- Rear support in a robot joint's cycloidal gear: steadies the free ends of six fixed pins and carries the rear output bearing. 130 N m peak; 5 kN radially on the bearing.
- Datum: front face, z = 0, z to the rear.
- Output bearing: bore 50 mm, z = 0 to 5, pushed forward by this part.
- Needle race for the cam: 26 mm outside, z = 0 to 5.8; the cam turns inside it and ends there too.
- Pins: 5 mm, on a 42 mm circle at 40°, 80°, 160°, 200°, 280° and 320°, reaching z = 5.8.
- Three M3 screws at 0°, 120° and 240° on that circle clamp the part onto spacers at z = 0.
- Hollow shaft: 6 mm seat, z = 6 to 10, held here alone.
- Ring magnet round the shaft: bore 8 mm, 3 mm thick, z = 7 to 10.
- Turning parts begin at z = 7.5 outside the magnet, and behind the bearing at z = 5 outside 55 mm diameter.
- 40 a year.

Space is short between the pins and the bearing: outside the sunk screw heads only 1 mm of wall is left. That calls for steel, so I use 42CrMo4.

The piece is turned to 7 mm thick, with a 52.4 mm flange that pushes the bearing forward as the three screws tighten. Their heads are sunk 4.4 mm, which keeps them below the back face and leaves 2.6 mm of steel under them.

Bearing, needle race and shaft must run true to each other, so their three seats are ground in one chucking. The pin holes are reamed to 5.02 mm, so that the support slides over all six pins. Each of the gear's two discs takes half of the 130 N m and pushes only the pins on one side, so the hardest pressed pin gets about 2.1 kN, and the bearing's load adds about 0.8 kN. Even if this end took it all, 2.9 kN on 5 mm by 5.8 mm is 100 MPa, which 42CrMo4 bears easily.

A 7.96 mm boss at the back centres the magnet and lengthens the shaft's seat to 4 mm.

The model, in CadQuery:

```python
"""Torso pin support. z runs to the rear; the front face, z = 0 in the brief, lies at SUPPORT_Z = 13.8 here."""

from math import cos, radians, sin
import cadquery as cq

SLIP = 0.04
BEARING_PRESS = 0.01
FINE_FIT = 0.02  # ground in reamed, tight or loose
LEAD = 0.4  # lead-in chamfer
CLEAR = {2: 2.2, 2.5: 2.9, 3: 3.4, 4: 4.5, 5: 5.5, 8: 9}
WIDE = 5  # what the output stage of torso pitch and roll adds across
PIN_D = 5
PIN_R = 18.5
TIE_ANGLES = (0, 120, 240)
PIN_ANGLES = tuple(a + b for a in TIE_ANGLES for b in (40, 80))
SUPPORT_Z, SUPPORT_BACK_Z, TIE_SEAT_Z = 13.8, 20.8, 16.4
OUTPUT_BEARING = (45, 56, 5)  # slim crossed rollers: bore, outside, width
NEEDLE_RACE = (15, 26, 5.8)  # its face also guides the cam and the rollers
CAM_END_Z = SUPPORT_Z + NEEDLE_RACE[2]
ROTOR_BEARING = (6, 13, 5)  # 686
SHAFT_SHOULDER_Z = CAM_END_Z + 0.2
SHAFT_END_Z = 23.8
MAGNET = (8, 12, 3)


def polar(r, angle):
    return (r * cos(radians(angle)), r * sin(radians(angle)))


def around(r, angles):
    """Places on a circle."""
    return [polar(r, a) for a in angles]


def pin_support_blank(wide):
    seat, bore, way = OUTPUT_BEARING[0] + wide + BEARING_PRESS, NEEDLE_RACE[1], ROTOR_BEARING[0] - FINE_FIT
    shoulder, flange, recess, boss = SUPPORT_Z + OUTPUT_BEARING[2], OUTPUT_BEARING[0] + wide + 2.4, NEEDLE_RACE[0] + 1, MAGNET[0] - SLIP
    flange_chamfer, boss_chamfer = 1.2, 0.3
    corners = [  # (diameter, z)
        (bore, SUPPORT_Z + LEAD), (bore + 2 * LEAD, SUPPORT_Z),
        (seat - 2 * LEAD, SUPPORT_Z), (seat, SUPPORT_Z + LEAD),
        (seat, shoulder), (flange, shoulder),
        (flange, SUPPORT_BACK_Z - flange_chamfer), (flange - 2 * flange_chamfer, SUPPORT_BACK_Z),
        (boss, SUPPORT_BACK_Z),
        (boss, SHAFT_END_Z - boss_chamfer), (boss - 2 * boss_chamfer, SHAFT_END_Z),
        (way, SHAFT_END_Z), (way, SHAFT_SHOULDER_Z),
        (recess, SHAFT_SHOULDER_Z), (recess, CAM_END_Z), (bore, CAM_END_Z),
    ]
    return (
        cq.Workplane("XZ")
        .polyline([(d / 2, z) for d, z in corners])
        .close()
        .revolve(360, (0, 0), (0, 1))
    )


support = (
    pin_support_blank(WIDE)
    .copyWorkplane(cq.Workplane("XY", origin=(0, 0, SUPPORT_BACK_Z)))
    .pushPoints(around(PIN_R + WIDE / 2, PIN_ANGLES))
    .hole(PIN_D + FINE_FIT)
    .pushPoints(around(PIN_R + WIDE / 2, TIE_ANGLES))
    .cboreHole(CLEAR[3], 6, SUPPORT_BACK_Z - TIE_SEAT_Z)
)

result = support
```
